- The hollow journal on the idle side of a robot's upper arm. It turns in a bearing in the fixed cheek, and the harness passes through it.
- Datum: the arm's outer face, z outward along the shoulder axis.
- The arm has a recess 90 mm across and 8 deep, with a 68 mm opening behind it and six M4 threads on a 79 mm circle in its floor.
- The cheek's inner face lies at z = 2.5.
- Shaft seal for a 40 mm shaft, z = 2.5 to 7.5. Ball bearing of 40 mm bore, z = 9.5 to 16.5; it is slid on last, with the cheek.
- Eleven leads and hoses of 2.5 to 4 mm pass through.
- About 3 kN radial at the bearing in a crash. Turns 210°, at up to 270°/s.
- Quantity: 300 a year.

One turned piece gives pilot and journal a common axis, because both are cut in one chucking. The flange, 90 mm less a 0.04 mm fit and 8 mm thick, fills the arm's recess. Its six M4 screws sit in 8 mm counterbores on 3.8 mm of metal, so the heads end 0.2 mm below the face and cannot touch the cheek.

The journal is 39.98 mm, so that the bearing slides on, and ends at z = 18, past the bearing. A 32 mm bore, chamfered 1.5 mm at both mouths, takes the leads. The 4 mm wall is ample: 3000 N × 13 mm over a section modulus of 3700 mm³ is about 11 N/mm².

A seal lip would wear bare aluminium. The hub is 7075-T6, hard-anodised, and the lip runs on that layer.

The part in FreeCAD (millimetres):

```python
"""Shoulder hub. Here z = 0 is the flange's inner face, on the floor of the arm's recess; the brief's datum, the arm's outer face, lies at z = 8."""

import math
import FreeCAD as App
import Part
from FreeCAD import Vector

LEAD = 0.5  # lead-in chamfer of bores and spigots
FIT = 0.04  # comes off a spigot that slides into its pilot bore
CLEAR = {2: 2.4, 2.5: 2.9, 3: 3.4, 4: 4.5, 5: 5.5, 6: 6.6}


def ring(pcd, count, start=None):
    """Spots on a bolt circle, straddling the axes unless a start angle is given."""
    turns = [math.radians((180 / count if start is None else start) + k * 360 / count) for k in range(count)]
    return [(pcd / 2 * math.cos(t), pcd / 2 * math.sin(t)) for t in turns]


BEARING_BORE = 40
LINK_SIDE = 40
HUB_FLANGE = 90
HUB_T = 8
HUB_PCD = 79
HUB_BORE = 32
HUB_END = 58
HUB_GRIP = 3.8
HUB_SCREW_D = 4
HUB_POCKET = 8


def chamfered(points):
    """The corners (r, z) of a turned section; a third number chamfers that corner."""
    out = []
    for before, (r, z, *size), after in zip(points[-1:] + points[:-1], points, points[1:] + points[:1]):
        corner = Vector(r, 0, z)
        if size:
            for p in (before, after):
                toward = Vector(p[0] - r, 0, p[1] - z).normalize()
                out.append(corner + toward * size[0])
        else:
            out.append(corner)
    return out


def section(points):
    """A half section in the plane of x and z, to be revolved."""
    corners = chamfered(points)
    return Part.Face(Part.makePolygon(corners + corners[:1]))


SHOULDER_HUB = [(HUB_BORE / 2, 0, 1.5), (HUB_FLANGE / 2 - FIT / 2, 0, LEAD), (HUB_FLANGE / 2 - FIT / 2, HUB_T, LEAD), (BEARING_BORE / 2 - 0.01, HUB_T),
                (BEARING_BORE / 2 - 0.01, HUB_T + HUB_END - LINK_SIDE, 1), (HUB_BORE / 2, HUB_T + HUB_END - LINK_SIDE, 1.5)]

hub = section(SHOULDER_HUB).revolve(Vector(0, 0, 0), Vector(0, 0, 1), 360)

# Clearance holes for the screws, and counterbores above the seats
for x, y in ring(HUB_PCD, 6, 0):
    hub = hub.cut(Part.makeCylinder(CLEAR[HUB_SCREW_D] / 2, HUB_GRIP, Vector(x, y, 0)))
    hub = hub.cut(Part.makeCylinder(HUB_POCKET / 2, HUB_T, Vector(x, y, HUB_GRIP)))

result = hub
Part.show(result)
```
